We need a weight for the underside of a light display stand, 20 a year. A hand reaches out over the front, and visitors press on it, so the stand tends to tip forward over its front feet.

Datum: the middle of the base, with +y to the rear.
- The base is a shell, open below, with 115.2 x 135.2 mm inside its walls. Its ribs can be cut to suit a weight up to 6 mm thick.
- Four M4 threads face down at x ±45, y ±25.
- Four feet, 12 mm across and 3 mm high, stick under the weight at x ±50, y ±60.
- Two counter pads, 25 mm square, stick under it at x ±25, y +50. Together they pull down with up to 31 N.

Aim for 400 to 550 g. The stand is used indoors and carried often.

The weight has to be flat, dense and stiff enough to carry feet and pads, so it is one steel plate. Laser cutting needs no tool, and zinc plating keeps rust off.

I make it 114.4 x 134.4 mm, which leaves 0.4 mm to each wall. Stock plate of 4.76 mm fits under the ribs and gives about 490 g.

Weight counts by its distance behind the front feet. A window of 70 x 30 mm is therefore cut near the front, with its middle at y -42. The steel taken out there, about 80 g, would sit only 18 mm behind the feet and hold just 0.014 N m. The window stays clear of screws, feet and pads.

The screw holes are 5 mm, which gives the M4 screws room to find their threads. Outer corners have a radius of 2 mm.

The model, in FreeCAD:

```python
"""Ballast."""

import FreeCAD as App
import Part
from FreeCAD import Vector

BASE_W = 120
BASE_L = 140
BASE_WALL = 2.4
BALLAST_T = 4.76
BALLAST_GAP = 0.4
BALLAST_R = 2
BALLAST_SCREWS, BALLAST_HOLE = (90, 50), 5  # pitch across and along
BALLAST_WINDOW, BALLAST_WINDOW_Y = (70, 30), -42  # open in front, where weight doesn't steady the hand
BALLAST_W, BALLAST_L = (size - 2 * (BASE_WALL + BALLAST_GAP) for size in (BASE_W, BASE_L))


def grid(across, along, y=0):
    return [(i * across / 2, y + j * along / 2) for i in (-1, 1) for j in (-1, 1)]


def rounded_plate(width, length, radius, y=0):
    box = Part.makeBox(width, length, BALLAST_T, Vector(-width / 2, y - length / 2, 0))
    upright = [e for e in box.Edges if e.BoundBox.ZLength > BALLAST_T / 2]
    return box.makeFillet(radius, upright)


plate = rounded_plate(BALLAST_W, BALLAST_L, BALLAST_R)
holes = [Part.makeCylinder(BALLAST_HOLE / 2, BALLAST_T, Vector(x, y, 0)) for x, y in grid(*BALLAST_SCREWS)]
window = rounded_plate(*BALLAST_WINDOW, 2 * BALLAST_R, BALLAST_WINDOW_Y)

result = plate.cut(holes + [window])
Part.show(result)
```
